- Carries the rotor and propeller of a small outrunner motor, at 30,000 rpm and 0.22 N m.
- Heights in mm from the underside of the lower bearing.
- Bearings: 4 bore, inner ring 5.6 across, at 0 to 4 and 7.3 to 11.3. The shaft slides through them.
- Rotor hub: 5 bore, from 13 to 17.1, fixed to the shaft for good.
- Propeller: 5.1 bore, from 17.1 to 23.3, held by an M5 lock nut 6.3 high.
- Thrust pulls the shaft upward with 17.7 N. Below the lower bearing a 0.3 shim and an O-ring, squeezed to 0.72, hold it down. A washer and an M2.5 screw close them in.
- Crashes strike the propeller sideways.
- Number needed: 4,000 a year. Mass counts.

A sideways blow on the propeller bends the shaft most at the upper bearing, where the journal meets the shoulder. It stays solid from the upper bearing through the hub, and beyond them it is bored out to save mass: 2.5 mm wide from the top, and a drilled, M2.5 tapped hole from the foot.

I turn it from stainless 420, harden it to 34 HRC and grind it. That keeps the journals round and the M5 thread tough.

The journal is 3.99 mm, so it slides through both bearings. Above the upper one a 5.4 mm shoulder rests on the inner ring only. A 7 mm collar comes next, under the rotor hub. The seat above it is 5.025 mm, a press fit in the 5 mm bore. When the propeller nut is tightened, it clamps propeller and hub against that collar, so the press fit doesn't carry the torque alone.

The foot ends 1.02 mm below the bearing, which sets the O-ring's squeeze.

The part in CadQuery (millimetres):

```python
"""Motor shaft; z = 0 is 2.5 mm below the underside of the lower bearing."""

import math
import cadquery as cq

BEARING_ID = 4
BEARING_W = 4
BEARING_Z = (2.5, 9.8)
TUBE_TOP = BEARING_Z[1] + BEARING_W
BELL_WEB_Z = 15.5
BELL_TOP = 19.6
CORD_D = 1
CORD_SQUEEZE = 0.28
SHIM_T = 0.3
SHAFT_FOOT = BEARING_Z[0] - SHIM_T - (CORD_D - CORD_SQUEEZE)
SHAFT_D = 5
SHAFT_TOP = 33
SHAFT_BORE = 2.5
COLLAR_D = 7
SHAFT_PRESS = 0.025
JOURNAL_D = BEARING_ID - 0.01
FOOT_THREAD, FOOT_DRILL, SHAFT_TAP, SHAFT_CORE = 2.5, 2.05, 5.5, (8.5, 20.1)  # solid from the upper bearing through the bell


def turned(points):
    """The half section (radius, z) of a round piece."""
    return cq.Workplane("XZ").polyline(points).close()


def shaft_section():
    r, journal, seat, bore = SHAFT_D / 2, JOURNAL_D / 2, (SHAFT_D + SHAFT_PRESS) / 2, SHAFT_BORE / 2
    tap, drill, point = FOOT_THREAD / 2, FOOT_DRILL / 2, math.tan(math.radians(20))
    return [(bore, SHAFT_TOP), (r - 0.6, SHAFT_TOP), (r, SHAFT_TOP - 0.6), (r, BELL_TOP + 0.3), (seat, BELL_TOP), (seat, BELL_WEB_Z),
            (COLLAR_D / 2, BELL_WEB_Z), (COLLAR_D / 2, TUBE_TOP + 0.5), (2.7, TUBE_TOP + 0.5), (2.7, TUBE_TOP), (journal, TUBE_TOP),
            (journal, SHAFT_FOOT + 0.4), (journal - 0.1, SHAFT_FOOT), (tap, SHAFT_FOOT), (tap, SHAFT_FOOT + SHAFT_TAP), (drill, SHAFT_FOOT + SHAFT_TAP),
            (drill, SHAFT_CORE[0] - drill * point), (0, SHAFT_CORE[0]), (0, SHAFT_CORE[1]), (bore, SHAFT_CORE[1] + bore * point)]


result = turned(shaft_section()).revolve(360, (0, 0, 0), (0, 1, 0))
```
